- Job: the output wheel of a worm drive that nods a guide robot's head. It is also the middle of a slip clutch, so that a visitor can push the head without harming the drive.
- Datum: the wheel's axis and middle plane.
- It turns freely on a steel seat, 13.96 in diameter.
- Friction linings, 14.2 inside and 28 outside, press on it at 5 either side of the middle plane, with 700 N.
- Worm: steel, one right-handed start, module 1.5, pitch diameter 18, lead angle 4.8°, 31.5 between axes.
- The clutch slips at 4.6 N m. The stack may shift a little along the axis as the linings wear.
- Slow, part-turn motion, greased at the teeth.
- Yearly need: 80.

The axes leave a pitch diameter of 2 × 31.5 − 18 = 45 mm, which at module 1.5 is 30 teeth. Phosphor bronze slides well on a steel worm.

The clutch caps the tooth load at 4.6 / 0.0225 = 204 N. On a 10 mm face that is about 38 MPa at the root, so the full width between the linings is more than enough.

The blank is a plain cylinder, 48 mm across, hobbed straight through at the worm's lead angle. A throated wheel would touch over more area, but it must sit exactly under the worm. This one may move as the linings wear.

The 14 mm bore is reamed and has 0.04 mm of play on its seat, so the wheel can slip. Its edges are chamfered by 0.3 mm. Both faces stay flat for the linings.

CAD program (CadQuery, mm):

```python
"""Worm wheel. Free on the clutch hub, between two friction discs."""

import math
import cadquery as cq

WORM_MODULE = 1.5
WHEEL_TEETH = 30
WORM_D = 18
WORM_WHEEL_W = 10
WORM_BACKLASH = 0.15
LEAD_ANGLE = math.degrees(math.atan(WORM_MODULE / WORM_D))
CLUTCH_BORE = 14


def polar(r, angle):
    return r * math.cos(math.radians(angle)), r * math.sin(math.radians(angle))


def gear_profile(plane, teeth, module, backlash):
    """Involute teeth of 20 degrees, the first one on +x."""
    pitch, press = module * teeth / 2, math.radians(20)
    base, root, tip = pitch * math.cos(press), pitch - 1.25 * module, pitch + module

    def half(r):
        a = math.acos(min(base / r, 1))
        return math.degrees((math.pi * module / 2 - backlash) / (2 * pitch) + math.tan(press) - press - math.tan(a) + a)

    radii, step = [root + (tip - root) * k / 5 for k in range(6)], 360 / teeth
    profile = plane.moveTo(*polar(root, -half(root)))
    for k in range(teeth):
        a = k * step
        rise, fall = ([polar(r, a + way * half(r)) for r in radii] for way in (-1, 1))
        profile = (
            profile.spline(rise[1:], includeCurrent=True)
            .threePointArc(polar(tip, a), fall[-1])
            .spline(fall[-2::-1], includeCurrent=True)
            .threePointArc(polar(root, a + step / 2), polar(root, a + step - half(root)))
        )
    return profile.close()


WHEEL_CHAMFER = 0.3

twist = math.degrees(WORM_WHEEL_W * math.tan(math.radians(LEAD_ANGLE)) / (WORM_MODULE * WHEEL_TEETH / 2))
base_plane = cq.Workplane("XY", origin=(0, 0, -WORM_WHEEL_W / 2))

result = (
    gear_profile(base_plane, WHEEL_TEETH, WORM_MODULE, WORM_BACKLASH)
    .twistExtrude(WORM_WHEEL_W, twist)
    .rotate((0, 0, 0), (0, 0, 1), -twist / 2)
    .cut(cq.Workplane("XY").circle(CLUTCH_BORE / 2).extrude(WORM_WHEEL_W, both=True))
    .faces("%CYLINDER")
    .edges("%CIRCLE")
    .chamfer(WHEEL_CHAMFER)
)
```
